This piece carries a drone's flight controller, computer and three radios, 221 g in all, above a live power board, and keeps rotor vibration from them. From its middle, four rubber dampers with M3 threads stand below at 54 mm to each side and 76 mm fore and aft.

Each unit has two M3 holes underneath, side by side: flight controller 76 mm apart at the middle; computer 70 mm apart, 66 mm forward; data radio 44 mm apart, 35 mm forward; two small radios 26 mm apart, 48 mm back and 36 mm to each side. A supply lead rises from the board 30 mm behind the middle, between flight controller and radios. Other leads pass upright 70 mm or more to each side. Above, under a housing that lifts off, the hull's lid has an opening of 136 x 178 mm with 16 mm corners, about the same middle. The hull is sealed; 60 are needed a year.

Everything mounts on flat faces, so a plain sheet does the job. I choose 2 mm phenolic laminate rather than aluminium: it does not conduct, which matters above live terminals, and it weighs about half as much. It is routed and drilled, not laser-cut: a laser chars the laminate's edges, and char conducts.

The outline is 128 x 170 mm with 12 mm corners. That leaves 10 mm from damper centre to side edge, and stays 6 mm inside the leads that pass at 70 mm. It also passes through the lid's opening with 4 mm to spare all round.

All screw holes are 3.4 mm. The units are screwed from below, so their own cases need no flanges, and the tray comes out with all five on it once their leads are unplugged and four screws undone.

A 26 x 10 mm slot, 30 mm behind the middle, lets the supply lead rise in the gap between the units instead of round the edge.

The model, in CadQuery:

```python
"""Avionics tray."""

import cadquery as cq

TRAY = (128, 170, 12)
TRAY_T = 2
TRAY_POST_AT = (54, 76)
CLEAR = {2.5: 2.9, 3: 3.4, 4: 4.5, 5: 5.5}


def corners(x, y):
    return [(x, y), (-x, y), (-x, -y), (x, -y)]


TRAY_POSTS = corners(*TRAY_POST_AT)
AVIONICS = {  # size, place on the tray, distance between its two screws
    "Flight controller": ((94, 44, 16), (0, 0), 76), "Computer": ((86, 34, 20), (0, 66), 70), "Data radio": ((60, 20, 12), (0, 35), 44),
    "Control radio": ((40, 28, 12), (-36, -48), 26), "Video radio": ((40, 28, 12), (36, -48), 26)}
AVIONICS_SCREWS = [(x + s * pitch / 2, y) for _, (x, y), pitch in AVIONICS.values() for s in (-1, 1)]

length, width, radius = TRAY

result = (
    cq.Workplane("XY")
    .box(length, width, TRAY_T, centered=(True, True, False))
    .edges("|Z")
    .fillet(radius)
    .faces(">Z")
    .workplane(origin=(0, 0, 0))
    .pushPoints([(0, -30)])
    .slot2D(26, 10)
    .cutThruAll()
    .faces(">Z")
    .workplane(origin=(0, 0, 0))
    .pushPoints(TRAY_POSTS + AVIONICS_SCREWS)
    .hole(CLEAR[3])
)
```
